This gear sits on a 400 W servo motor and drives the roll axis of a robot's forearm. Distances are from the motor's mounting face.
- Motor shaft: 14 mm, with a shoulder at 4 mm and its end at 35 mm, a 5 mm key, and an M5 thread 12 mm deep in the end.
- Driven wheel: module 1, 70 teeth, from 45 to 55 mm, on 63 mm centres.
- The motor goes in with its gear on, through a 70 mm hole. On the way the gear passes another wheel, 67 mm over its tips, on the driven wheel's axis.
- Speed to 5,000 rpm; torque peaks of about 4 N m, reversing.
- It runs in grease and must stay quiet.
- The maker can hob teeth, but can't grind or hone them.
- 300 a year.

The centres and the wheel fix 56 teeth. The tips are then 58 mm across, which passes the 67 mm wheel with 0.5 mm to spare.

At 5,000 rpm the pitch line runs at 14.7 m/s, where tooth errors make noise. Hardening after cutting would distort the flanks, and nobody here can grind them true. So the blank is turned from 42CrMo4 bar that is already quenched and tempered, and the teeth are finish-hobbed last, on the finished bore. The load is small: 4 N m / 28 mm = 143 N on a 10 mm face.

The teeth lie beyond the shaft's end. A 27 mm hub therefore reaches back to the shaft's shoulder and bears on 31 mm of shaft. A long M5 screw with a large washer draws the pinion onto that shoulder. The keyway takes the torque, and a set screw through the hub stops small movements.

CAD program (CadQuery, mm):

```python
"""Roll pinion."""

import math
import cadquery as cq


class Gear:
    def __init__(self, module, teeth, z):
        self.module = module
        self.teeth = teeth
        self.z = z  # the face, from and to

    @property
    def tip(self):
        return self.module * (self.teeth + 2)


SLIP = 0.04  # a pilot is this much under its bore
BACKLASH = 0.08
SHAFT = 14
KEY = (5, 16, 3)  # width, length, depth in the shaft
PILOT_HEIGHT = 3
GEARBOX_REAR = -40
WRIST_CENTRES = 63
WHEEL = Gear(1, 70, (5, 15))
PINION = Gear(WHEEL.module, round(2 * WRIST_CENTRES / WHEEL.module) - WHEEL.teeth, tuple(z - GEARBOX_REAR for z in WHEEL.z))
SET_SCREW_Z, SET_SCREW = 11, (5, 6)
EDGE = 0.5  # chamfer on every outer corner


def half_tooth(gear_radius, module, radius):
    """Half the angle of a 20 degree involute tooth at a radius."""
    involute = lambda r: math.tan(a := math.acos(min(1, gear_radius * math.cos(math.radians(20)) / r))) - a
    return (math.pi * module / 2 - BACKLASH) / (2 * gear_radius) + involute(gear_radius) - involute(radius)


def cut_teeth(body, gear):
    """Keeps the toothed outline over the gear's face; a tooth points along +x."""
    pitch = gear.module * gear.teeth / 2
    root, tip, base = pitch - 1.25 * gear.module, pitch + gear.module + 0.2, pitch * math.cos(math.radians(20))
    start = max(base, root + 0.2)
    width = gear.z[1] - gear.z[0]

    def spot(r, side, k):
        angle = 2 * math.pi * k / gear.teeth + side * half_tooth(pitch, gear.module, r)
        return r * math.cos(angle), r * math.sin(angle)

    face = cq.Workplane("XY", origin=(0, 0, gear.z[0]))
    outline = face.moveTo(*spot(root, -1, 0))
    for k in range(gear.teeth):
        rising, falling = ([spot(r, side, k) for r in (root, start, pitch, tip)] for side in (-1, 1))
        if k:
            outline = outline.lineTo(*rising[0])
        outline = (
            outline.lineTo(*rising[1])
            .threePointArc(rising[2], rising[3])
            .lineTo(*falling[3])
            .threePointArc(falling[2], falling[1])
            .lineTo(*falling[0])
        )
    teeth = outline.close().extrude(width)
    gaps = face.circle(tip + 1).extrude(width).cut(teeth)
    return body.cut(gaps)


hub, bottom = (SHAFT + 13) / 2, PILOT_HEIGHT + 1
bore, tip = (SHAFT + SLIP / 2) / 2, PINION.tip / 2
z0, z1 = PINION.z

blank = (
    cq.Workplane("XZ")
    .polyline([
        (bore + EDGE, bottom),
        (hub - EDGE, bottom),
        (hub, bottom + EDGE),
        (hub, z0),
        (tip - EDGE, z0),
        (tip, z0 + EDGE),
        (tip, z1 - EDGE),
        (tip - EDGE, z1),
        (bore + EDGE, z1),
        (bore, z1 - EDGE),
        (bore, bottom + EDGE),
    ])
    .close()
    .revolve(360, (0, 0, 0), (0, 1, 0))
)

keyway_top = SHAFT / 2 - KEY[2] + KEY[0] + 0.3
keyway = cq.Workplane("XY").box(keyway_top, KEY[0], z1, centered=(False, True, False))
set_screw_hole = cq.Workplane("XZ", origin=(0, 0, SET_SCREW_Z)).circle(SET_SCREW[0] / 2).extrude(-2 * hub)

result = cut_teeth(blank.cut(keyway).cut(set_screw_hole), PINION)
```
